In a lever-operated collet closer, 17 balls of 8 mm are squeezed inward and must push a draw tube backward with 5 kN. This ring turns their inward movement into the tube's. It slides onto the 34.92 mm tube and rests on the tube's flange. With the closer shut, the ball centres lie 22 mm from the axis and 10 mm above the flange; open, they lie 1.5 mm further out. The balls' other side rolls on a flat plate square to the axis. For that 1.5 mm the tube should move about 0.7 mm. A sleeve with a bore of 52 mm at its narrowest slides round the outside. Grease lubricates it all, and 500 rings a year are needed.

The ratio fixes the cone: 0.7 / 1.5 is a slope of 25° from the flat. Each ball then presses on it with 5,000 / 17 / cos 25° = 325 N, at a point. That calls for through-hardened bearing steel, so the ring is turned from 100Cr6, hardened to 58 to 62 HRC and ground.

The cone runs from 38 to 51 mm across. The balls touch it between 20.3 and 21.8 mm from the axis, so they stay well inside both edges. The 51 mm rim clears the sleeve by 0.5 mm a side.

Ball position and slope set the height: 7.0 mm at the top and 4.0 mm at the rim. The 35 mm bore slides on the tube, with a 0.6 mm chamfer at each end that also clears the corner at the flange.

CAD program (OpenSCAD, mm):

```openscad
// Cam ring.

$fn = 96;

TUBE_Z = 3;
TUBE_D = 35;
KNOB_H = 10;
CAM_Z = TUBE_Z + KNOB_H;
BALL_D = 8;
BALL_R = 22;
BALL_Z = 23;
CAM_D = 51;
CAM_TOP_D = 38;
CAM_ANGLE = 25;

// Half section of a round piece; both outlines are [diameter, height], from the bottom up.
module section(outside, inside) {
    reversed = [for (i = [len(inside) - 1 : -1 : 0]) inside[i]];
    polygon([for (p = concat(outside, reversed)) [p[0] / 2, p[1]]]);
}

// Outline of a cylinder with both edges broken; a negative edge gives a bore.
function chamfered(d, length, edge) = [
    [d - 2 * edge, 0],
    [d, abs(edge)],
    [d, length - abs(edge)],
    [d - 2 * edge, length]
];

CAM_FACE = [
    for (d = [CAM_D, CAM_TOP_D])
        [d, BALL_Z - CAM_Z - BALL_D / 2 / cos(CAM_ANGLE) - (d / 2 - BALL_R) * tan(CAM_ANGLE)]
];
CAM_H = CAM_FACE[1][1];
CAM_OUTSIDE = concat([[CAM_D - 1, 0], [CAM_D, 0.5]], CAM_FACE);
CAM_BORE = chamfered(TUBE_D, CAM_H, -0.6);

module ring() {
    rotate_extrude()
        section(CAM_OUTSIDE, CAM_BORE);
}

ring();
```
